We need the bolt that holds a servo motor's three housing pieces together; four per motor, 6,000 a year. Take z = 0 at the seat for its head, a 10.5 mm spot face in cast aluminium with an 11 mm wide pocket around it. From there a 6.6 mm hole runs 14 mm deep, then a 7 mm way through 133 mm of aluminium frame. Last comes an M6 thread right through a 14 mm flange, ending at z = -161. That far face bolts to a gearbox, so nothing may stand out of it. Each bolt clamps with 4 kN cold. At 110 °C the aluminium's growth adds nearly 5 kN. The head is reached only from behind and stays exposed to foundry spray.

Stock screws stop short of this length, so the bolt is made specially. It is cold headed from 23MnB4, thread rolled, then hardened and tempered to class 10.9, and its head is painted.

- **Length:** 160 mm under the head ends 1 mm inside the mounting face and uses 13 mm of the flange's thread, about twice the diameter, as aluminium needs.
- **Shank:** 5.35 mm is the thread's pitch diameter, so the M6 thread rolls up from it without turning. It also leaves the long bolt free in its ways.
- **Thread:** 20 mm long, so it runs out past the flange.
- **Head:** 10 mm across and 6 mm high, with a 5 mm hexagon socket, because the pocket leaves no room for a spanner outside.
- **Stress:** hot, about 9,000 / 20.1 = 448 MPa in the thread, against a yield of 940 MPa.

CAD program (CadQuery, mm):

```python
"""Tie bolt. Longer than stock screws; the thread is rolled up from a shank at its pitch diameter."""

import math

import cadquery as cq

TIE_HEAD = (10, 6)
TIE_SOCKET = (5, 3.3)
TIE_L, TIE_THREAD, TIE_SHANK = 160, 20, 5.35

thread_d = 6
(head, high), shank = TIE_HEAD, TIE_SHANK / 2

# A half section (r, z), chamfers included
tie_section = [
    (0, -TIE_L),
    (thread_d / 2 - 0.6, -TIE_L),
    (thread_d / 2, -TIE_L + 0.6),
    (thread_d / 2, TIE_THREAD - TIE_L),
    (shank, TIE_THREAD - TIE_L),
    (shank, -0.3),
    (shank + 0.3, 0),
    (head / 2 - 0.2, 0),
    (head / 2, 0.2),
    (head / 2, high - 0.6),
    (head / 2 - 0.6, high),
    (0, high),
]

bolt = cq.Workplane("XZ").polyline(tie_section).close().revolve(360, (0, 0, 0), (0, 1, 0))

socket = (
    cq.Workplane("XY")
    .workplane(offset=high)
    .polygon(6, TIE_SOCKET[0] / math.cos(math.pi / 6))
    .extrude(-TIE_SOCKET[1])
)

result = bolt.cut(socket)
```
